Design the part that closes a stator slot over its coils, so that no wire can come through the slot's mouth and touch the rotor, which turns 1 mm inside the bore. From the shaft's axis, the mouth is 3 mm wide between radius 72 and 74; behind it the paper-lined slot is 6.4 mm wide and ends in a half round at 96.7, and it must still hold four conductors of 15 mm². The core is 190 mm long with 10 degrees of twist, its paper stands out 4 mm at each end, the coils reach about 170 °C, and with 36 slots in each of 20,000 alternators a year the need is 720,000.

A plain rectangular strip does this job, so it is sawn to length from bought laminate and needs no tool of its own. Glass-filled polyester, GPO-3, insulates and is stiff enough to be pushed in from the end.

- **Width 6.4:** it fills the lined slot and bears 1.7 on the steel at each side of the 3 mm mouth.
- **Thickness 1.5:** it takes 1.5 x 6.4 = 9.6 mm² of the slot, which leaves about 131 mm² for 60 mm² of copper. It is also thin enough to twist with the core: the shear strain is 1.5 x 0.175 / 190 = 0.14 %.
- **Length 198:** as long as the paper, so the wires stay covered up to its ends.

The weak point is heat. Common grades of GPO-3 are rated below 170 °C, so a heat-resistant grade has to be chosen and aged in a test.

The model, in FreeCAD:

```python
"""Slot wedge."""

import FreeCAD as App
import Part
from FreeCAD import Vector

CORE_X = (-320, -130)
SLOT_W = 7
SLOT_R = (74, 97)
SLOT_LINER = 0.3
SLOT_WEDGE = 1.5
LINER_X, LINED_W = (CORE_X[0] - 4, CORE_X[1] + 4), SLOT_W - 2 * SLOT_LINER

# Shuts a slot over its coil sides
wedge = Part.makeBox(
    LINER_X[1] - LINER_X[0], SLOT_WEDGE, LINED_W,
    Vector(LINER_X[0], SLOT_R[0], -LINED_W / 2),
)

result = wedge
Part.show(result)
```
